A soft plastic tube with a 2 mm bore forms the V-shaped antenna of a small indoor robot, and it needs something inside that keeps it in shape and ties it to its split pin, whose eye is about 1.8 mm wide inside and sits in the bore at the middle of the V. From that middle, the tube's centre line turns 76 degrees to each side on an 11.5 mm radius, runs straight for 22 mm, turns 7 degrees further on a 60 mm radius and ends after another 33 mm. Children may bend the antenna, nothing sharp may show at its tips, and one is made a year.

The wire must go through the bore and the pin's eye, then take a set by hand and hold it. Annealed mild steel wire of 1.5 mm does this. It leaves 0.25 mm all round in the bore and passes the 1.8 mm eye.

It is pushed through while tube and wire are straight, and both are bent together, so it follows the tube's own line. At the tightest bend the outer fibre stretches by 0.75/11.5 = 6.5%. Soft wire takes that and stays bent, while spring wire would push the V open again.

Each end stops 3 mm inside the tube, so the cut ends cannot scratch anyone. The piece is one length of about 149 mm. Because it runs through the eye, the antenna cannot be pulled off its pin unless the wire is drawn out.

CAD program (CadQuery, mm):

```python
"""Antenna core."""

import math
import cadquery as cq

ANTENNA_R, ANTENNA_SPREAD, ANTENNA_LOWER = 11.5, 14, 22  # bottom bend; lean and length of the lower leg
ANTENNA_EASE_R, ANTENNA_EASE, ANTENNA_UPPER = 60, 7, 33  # the leg straightens toward its tip
CORE_D, CORE_SHORT = 1.5, 3  # soft steel wire, pushed through the straight tube and the pin's eye, and bent with the tube


def sin(degrees):
    return math.sin(math.radians(degrees))


def cos(degrees):
    return math.cos(math.radians(degrees))


def bent_line(start, heading, toward, moves):
    """A centre line as the bender makes it: (FEED, length) and (BEND, angle, radius)."""
    at, heading, toward = cq.Vector(start), cq.Vector(heading), cq.Vector(toward)
    edges = []
    for word, amount, *radius in moves:
        if word == "FEED":
            end = at + heading * amount
            edges.append(cq.Edge.makeLine(at, end))
        else:
            end = at + (heading * sin(amount) + toward * (1 - cos(amount))) * radius[0]
            edges.append(cq.Edge.makeTangentArc(at, heading, end))
            heading, toward = heading * cos(amount) + toward * sin(amount), toward * cos(amount) - heading * sin(amount)
        at = end
    return cq.Wire.assembleEdges(edges)


def vee(upper):
    """Start, heading, side and moves of the V whose legs end in straights of that length."""
    leg = [("FEED", ANTENNA_LOWER), ("BEND", ANTENNA_EASE, ANTENNA_EASE_R), ("FEED", upper)]
    half_bend, tip_lean = 90 - ANTENNA_SPREAD, ANTENNA_SPREAD - ANTENNA_EASE
    tip = bent_line((0, 0, 0), (1, 0, 0), (0, 1, 0), [("BEND", half_bend, ANTENNA_R), *leg]).endPoint()
    return (-tip.x, tip.y, 0), (sin(tip_lean), -cos(tip_lean), 0), (cos(tip_lean), sin(tip_lean), 0), [*leg[::-1], ("BEND", 2 * half_bend, ANTENNA_R), *leg]


CORE_PATH = vee(ANTENNA_UPPER - CORE_SHORT)

path = bent_line(*CORE_PATH)
start, heading = CORE_PATH[:2]
core = cq.Workplane(cq.Plane(origin=start, normal=heading)).circle(CORE_D / 2).sweep(path)

result = core
```
